- Tail fairing at the left rear of a toy-brick droid. It should look like the cowl of two jets, and a hand sets its angle.
- Datum: axis of its friction pin where it leaves the body's rear wall; x to the rear, y outward (left), z up, mm.
- The pin is a toy-brick one for a 4.9 hole with recesses 6.2 across, 7.8 from face to face. The fin turns on it beside the wall.
- A second pin of that system enters from the front at y 32, z 0, front face at x -5.5. It carries a light rod that points forward.
- Drive wheel: a dish, axis 40 ahead and 28.8 below. Its rim, radius 40, runs from y 13.4 to 14.9; from there it domes outward, on a sphere of radius 121, to a flat of radius 8.5 at y 21.4. A circuit board, 1.6 thick, ends at the wall, 7 above the pin. Outward, wall and board end at y 4.
- Swing wanted: 30 degrees up and down.
- Outward reach at most 40; rearward at most 60.
- Loads: its own weight and a light hand.
- One a year.

Two pins 32 mm apart have to be tied together by something thin. I use an arched skin, 1 mm thick with an outer radius of 35.4 mm, which runs into a round eye at each edge. From front to rear the arch is far stiffer than a flat sheet of that thickness. From pin to pin it bends much like one, as nothing keeps its edges from spreading, but that is enough: a light hand's 2 N on the outer eye puts 40 N mm on the middle of the skin, 20 mm away and 39.5 mm long, or about 6 MPa, and PA12 bears over 40.

One fin pays for no mould, and the shape would be awkward in one, so it is a PA12 powder print, skin up. The eyes are 7.4 mm across and are drilled to 4.9 mm afterwards, because the pin's friction holds the pose. The pivot eye reaches forward to 0.2 mm from the wall. It sits 8 mm from the inner edge eye, tied to it, the skin and a tube by 1 mm ribs and a web. The outer edge eye takes the rod's pin.

The jets are two tubes, 10 mm outside and 7.6 mm inside, blended into the skin. Each opens into a window and runs on as a trough. The rear edge is swept 36 degrees, with its corners rounded to 1 mm. The fin reaches 36 mm outward and 50 mm to the rear.

The part in FreeCAD (millimetres):

```python
"""Left fin. Origin, x and z are the brief's, but outward is -y here: a right fin is built, then mirrored."""

import math
import FreeCAD as App
import Part
from FreeCAD import Vector

M = 8.0  # stud pitch
PLAY = 0.2  # elements are this much under the grid
WIDE = M - PLAY
ROOF = 1.2
HOLE_D = 4.9
RECESS_D, RECESS_H = 6.2, 0.8
BEAM_W = 7.4
DIMPLE_D = 3.0
DIMPLE_H = 0.2
FIN_T, FIN_MID, FIN_TOP = 1.0, 1.5 * M, 10.8
FIN_SPAN, FIN_RISE = 2.5 * M, FIN_TOP - BEAM_W / 2  # of the crown, from the centres of the two edge eyes
FIN_R = (FIN_SPAN**2 + FIN_RISE**2) / (2 * FIN_RISE) + BEAM_W / 2  # the skin is an arch that runs into those eyes
FIN_AXIS = (FIN_MID, FIN_TOP - FIN_R)
FIN_BLEND, FIN_CORNER, FIN_RIB, FIN_RIB_ASIDE = 0.8, 1.0, 1.0, 1.4
FIN_TUBE_D, FIN_BORE, FIN_TUBE_Z, TROUGH_WALL = 10.0, 7.6, 9.8, 0.9
FIN_TUBES = ((FIN_MID - M, 25.5, 37.0), (FIN_MID + M, 13.5, 25.0))  # y, where the window begins and ends
FIN_FRONT, FIN_FRONT_SWEEP = -1.5, 12  # at the middle
FIN_REAR, FIN_REAR_SWEEP, FIN_LEAN = 38.0, 36, 44
FIN_LUGS = ((2.5, -M), (-5.5, 3 * M))  # front face, and the first of two eyes
FIN_EYES = [(x if eye else PLAY, eye) for x, y in FIN_LUGS for eye in (y, y + M)]  # the pin's eye reaches forward to the wall
FIN_EDGE, FIN_EDGE_TIP, FIN_TIP_CUT = 19.1, 16.8, 2.2  # half widths: the outer edge narrows, the inner one ends in a cut corner
X = Vector(1, 0, 0)


def tan(degrees):
    return math.tan(math.radians(degrees))


def cross_hole(x, y):
    """A pin hole along X, with a recess at both ends."""
    hole = Part.makeCylinder(HOLE_D / 2, WIDE, Vector(x, y, 0), X)
    recesses = [Part.makeCylinder(RECESS_D / 2, RECESS_H, Vector(start, y, 0), X) for start in (x, x + WIDE - RECESS_H)]
    return hole.multiFuse(recesses).removeSplitter()


def fin_arch(radius):
    """All that lies under an arch concentric with the fin's skin."""
    return Part.makeCylinder(radius, 20 * M, Vector(-10 * M, *FIN_AXIS), X)


def fin_skin():
    """The skin, from one edge eye to the other."""
    half = math.atan2(FIN_SPAN, FIN_R - FIN_TOP)

    def at(radius, angle):
        return Vector(-M, FIN_AXIS[0] + radius * math.sin(angle), FIN_AXIS[1] + radius * math.cos(angle))

    r = FIN_R - FIN_T
    profile = Part.Wire([
        Part.Arc(at(FIN_R, -half), at(FIN_R, 0), at(FIN_R, half)).toShape(),
        Part.LineSegment(at(FIN_R, half), at(r, half)).toShape(),
        Part.Arc(at(r, half), at(r, 0), at(r, -half)).toShape(),
        Part.LineSegment(at(r, -half), at(FIN_R, -half)).toShape(),
    ])
    return Part.Face(profile).extrude(Vector(8 * M, 0, 0))


def fin_cut(x, y, lean):
    """All that lies behind a cut through a tube's axis, swept like the rear edge and leaning forward at the top."""
    box = Part.makeBox(20 * M, 20 * M, 10 * M, Vector(-10 * M, -10 * M, 0))
    turn = App.Rotation(Vector(0, 0, 1), Vector(1, tan(FIN_REAR_SWEEP), tan(lean)))
    return box.transformed(App.Placement(Vector(x, y, FIN_TUBE_Z), turn).toMatrix())


def fin_tube(y, start):
    """A tube blended into the skin; above and below it, it runs out in a slant at its window."""
    tube = Part.makeCylinder(FIN_TUBE_D / 2, 8 * M, Vector(-M, y, FIN_TUBE_Z), X)
    tube = fin_skin().fuse(tube).removeSplitter()
    corners = []
    for e in tube.Edges:
        c = e.CenterOfMass
        if e.BoundBox.XLength > M and abs(math.hypot(c.y - FIN_AXIS[0], c.z - FIN_AXIS[1]) - FIN_R) < 0.01 and abs(c.y - y) < M:
            corners.append(e)
    tube = tube.makeFillet(FIN_BLEND, corners)
    arch = fin_arch(FIN_R - FIN_T / 2)
    tube = tube.cut(fin_cut(start, y, FIN_LEAN).cut(arch))
    tube = tube.cut(fin_cut(start, y, -FIN_LEAN).common(arch))
    return tube.removeSplitter()


def fin_trough(y, end):
    """The half tube under the skin, behind a window."""
    trough = Part.makeCylinder(FIN_BORE / 2 + TROUGH_WALL, 7 * M, Vector(0, y, FIN_TUBE_Z), X)
    return trough.common(fin_arch(FIN_R - FIN_T / 2)).common(fin_cut(end, y, 0))


def fin_rib(a, b):
    """A rib with round ends about a and b."""
    along = (b - a).normalize() * (FIN_RIB / 2)
    side = X.cross(along)
    profile = Part.Wire([
        Part.LineSegment(a - side, b - side).toShape(),
        Part.Arc(b - side, b + along, b + side).toShape(),
        Part.LineSegment(b + side, a + side).toShape(),
        Part.Arc(a + side, a - along, a - side).toShape(),
    ])
    return Part.Face(profile).extrude(Vector(WIDE, 0, 0))


def fin_lug(x, y):
    """A lug's three ribs and the web between them: they tie its free eye to the tube, the skin and the edge eye."""
    way = math.copysign(1, y - FIN_MID)
    edge, tube = Vector(x, FIN_MID + way * FIN_SPAN, 0), Vector(x, FIN_MID + way * M, FIN_TUBE_Z)
    free, aside = edge - Vector(0, way * M, 0), Vector(0, way * FIN_RIB_ASIDE, 0)
    axis = Vector(x, *FIN_AXIS)
    skin = (free - axis).normalize() * (FIN_R - FIN_T) + axis
    ribs = [fin_rib(a, b) for a, b in ((free - aside, tube - aside), (free, skin), (free, edge))]
    ribs = ribs[0].multiFuse(ribs[1:]).removeSplitter()
    outline = Part.makePolygon([free - aside, edge, edge + Vector(0, 0, FIN_TUBE_Z), tube - aside, free - aside])
    web = Part.Face(outline).extrude(Vector(ROOF, 0, 0))
    web.translate(Vector((WIDE - ROOF) / 2, 0, 0))
    return ribs, web.common(fin_arch(FIN_R - FIN_T / 2))


def fin_plan():
    """All that lies within the fin's outline, seen from above."""
    front = lambda x: (x, FIN_MID + (FIN_FRONT - x) / tan(FIN_FRONT_SWEEP))
    rear = lambda y: (FIN_REAR - (y - FIN_MID) * tan(FIN_REAR_SWEEP), y)
    (inner_x, _), (outer_x, _) = FIN_LUGS
    inner, outer, beyond = FIN_MID - FIN_EDGE, FIN_MID + FIN_EDGE, FIN_SPAN + M
    tip = rear(inner + FIN_TIP_CUT)
    points = [(inner_x, FIN_MID - beyond), (inner_x + WIDE, FIN_MID - beyond), (inner_x + WIDE, inner), (tip[0] - FIN_TIP_CUT, inner), tip, rear(FIN_MID + FIN_EDGE_TIP),
              (outer_x + WIDE, outer), (outer_x + WIDE, FIN_MID + beyond), (outer_x, FIN_MID + beyond), front(outer_x), front(inner_x)]
    outline = Part.makePolygon([Vector(x, y, -M) for x, y in points + points[:1]])
    plan = Part.Face(outline).extrude(Vector(0, 0, 4 * M))
    corners = [e for e in plan.Edges if e.BoundBox.ZLength > M and e.CenterOfMass.x > 2 * M]
    return plan.makeFillet(FIN_CORNER, corners)


def make_right_fin():
    """A curved fairing with two tubes that open into windows, and a lug of two round eyes at each side."""
    inner_x = FIN_LUGS[0][0]
    fin = fin_skin()
    for y, start, end in FIN_TUBES:
        fin = fin.fuse(fin_tube(y, start)).removeSplitter()
        fin = fin.fuse(fin_trough(y, end)).removeSplitter()
    for x, y in FIN_LUGS:
        ribs, web = fin_lug(x, y)
        fin = fin.fuse(ribs).removeSplitter()
        fin = fin.fuse(web).removeSplitter()
    fin = fin.common(fin_plan()).removeSplitter()
    for x, y in FIN_EYES:
        fin = fin.fuse(Part.makeCylinder(BEAM_W / 2, WIDE, Vector(x, y, 0), X)).removeSplitter()
        fin = fin.cut(cross_hole(x, y)).removeSplitter()
    # the pin's eye runs on to the lug's rear face
    fin = fin.fuse(Part.makeCylinder(BEAM_W / 2, inner_x - PLAY, Vector(PLAY + WIDE, 0, 0), X)).removeSplitter()
    fin = fin.cut(Part.makeCylinder(RECESS_D / 2, inner_x - PLAY, Vector(PLAY + WIDE, 0, 0), X)).removeSplitter()
    for y, _, _ in FIN_TUBES:
        fin = fin.cut(Part.makeCylinder(FIN_BORE / 2, 8 * M, Vector(-M, y, FIN_TUBE_Z), X))
    fin = fin.cut(Part.makeCylinder(DIMPLE_D / 2, 2 * DIMPLE_H, Vector(M, FIN_MID, FIN_TOP - DIMPLE_H)))
    return fin.removeSplitter()


result = make_right_fin().mirror(Vector(0, 0, 0), Vector(0, 1, 0))
Part.show(result)
```
